On the mast of a UV-C robot, a housing 220 mm tall carries 230 V parts on its front wall, and this part keeps fingers and ultraviolet light off them. Measured from the mast's axis and the housing's foot, the wall is 48.4 mm wide with its face 22 mm forward; a lug at each end takes an ST2.9 screw along the mast, 30 mm forward; a relay 60 tall, 45 wide and 23 deep sits at height 140, mains terminals below and low-voltage terminals above, which must stay apart, and wires bulge to 60 mm forward. A lit tube's surface stands 77 mm forward, the housing's printed length may be some tenths out, and ten are built a year.

The cover is a box open at the back, printed in flame-retardant ABS because it encloses mains parts. It prints with its front on the bed, and its outside is painted, since bare ABS suffers under ultraviolet light.

It is 54 mm wide with 2.4 mm walls, which leaves 0.4 mm a side over the housing's wall. Its front lies 66 mm forward. That clears the wires inside by 3.6 mm and the tube outside by 11 mm.

The inside is 220.6 mm long, so it also slips over a housing that prints slightly long. Two slits in the lower end free a tongue 12 mm wide, and the lower screw pulls this against the lug without straining the box.

A partition 2.4 mm thick crosses the cover at height 140 and ends 0.6 mm from the relay's face. In front of the relay it keeps a loose mains wire out of the low-voltage side, but beside the relay it alone would not: the inside is 49.2 mm wide and the relay 45 mm, which would leave 2.1 mm open on each side, and the wires are 2 mm thick. So the partition is carried back along each side wall as a rib 1.2 mm wide and 2.4 mm thick, ending 22.6 mm forward, just short of the housing's wall. That narrows each gap to 0.9 mm, too little for a wire.

The model, in FreeCAD:

```python
"""Relay cover."""

import FreeCAD as App
import Part
from FreeCAD import Vector

CLEAR = {3: 3.4, 4: 4.5, 5: 5.5}  # clearance holes
LEAD_IN = 0.5
SLEEVE_L = 220
SLEEVE_WALL = 2.4
SLEEVE_FRONT = 22
COVER_W, COVER_BACK, COVER_FRONT, COVER_PLAY = 54, 20, 66, 0.6
COVER_SCREW_Y, COVER_TONGUE, SLIT_W = 30, 12, 1.6
RELAY_Z = 140
RELAY_H = 23
RELAY_RIB = 1.2  # leaves 0.9 beside the relay, too little for a 2 mm wire


def from_back(width, depth, height, x, y, z):
    """A box centred on x, with its back at y and its bottom at z."""
    return Part.makeBox(width, depth, height, Vector(x - width / 2, y - depth, z))


deep, inside = COVER_FRONT - COVER_BACK, SLEEVE_L + COVER_PLAY
over_relay = SLEEVE_FRONT + RELAY_H + COVER_PLAY
bottom = -SLEEVE_WALL - COVER_PLAY

cover = from_back(COVER_W, deep, inside + 2 * SLEEVE_WALL, 0, -COVER_BACK, bottom)
front_edges = [e for e in cover.Edges if e.CenterOfMass.y < -COVER_FRONT + 0.001]
cover = cover.makeChamfer(LEAD_IN, front_edges)
cover = cover.cut(from_back(COVER_W - 2 * SLEEVE_WALL, deep - SLEEVE_WALL, inside, 0, -COVER_BACK, -COVER_PLAY))

# this tongue, between two slits, gives to the sleeve's length
tongue = from_back(COVER_TONGUE, deep - SLEEVE_WALL, COVER_PLAY, 0, -COVER_BACK, -COVER_PLAY)
cover = cover.fuse(tongue).removeSplitter()

slit_y = -COVER_BACK - 1.5 * deep / 2  # centre of the slit's round end
for s in (-1, 1):
    x = s * (COVER_TONGUE + SLIT_W) / 2
    left, right = x - SLIT_W / 2, x + SLIT_W / 2
    round_end = Part.Arc(
        Vector(left, slit_y, bottom),
        Vector(x, slit_y - SLIT_W / 2, bottom),
        Vector(right, slit_y, bottom),
    ).toShape()
    sides = Part.makePolygon([
        Vector(right, slit_y, bottom),
        Vector(right, 0, bottom),
        Vector(left, 0, bottom),
        Vector(left, slit_y, bottom),
    ])
    profile = Part.Face(Part.Wire([round_end] + sides.Edges))
    cover = cover.cut(profile.extrude(Vector(0, 0, SLEEVE_WALL + COVER_PLAY)))

# the screw hole goes through both end walls
cover = cover.cut(Part.makeCylinder(CLEAR[3] / 2, 2 * SLEEVE_L, Vector(0, -COVER_SCREW_Y, -SLEEVE_L / 2)))

# a partition in front of the relay, between the mains side and the control side
partition_z = RELAY_Z - SLEEVE_WALL / 2
partition = from_back(COVER_W, COVER_FRONT - SLEEVE_WALL - over_relay, SLEEVE_WALL, 0, -over_relay, partition_z)

# a rib on each side wall carries the partition back beside the relay
rib_w = SLEEVE_WALL + RELAY_RIB
ribs = [
    from_back(rib_w, RELAY_H, SLEEVE_WALL, s * (COVER_W - rib_w) / 2, -SLEEVE_FRONT - COVER_PLAY, partition_z)
    for s in (-1, 1)
]
cover = cover.multiFuse([partition] + ribs).removeSplitter()

result = cover
Part.show(result)
```
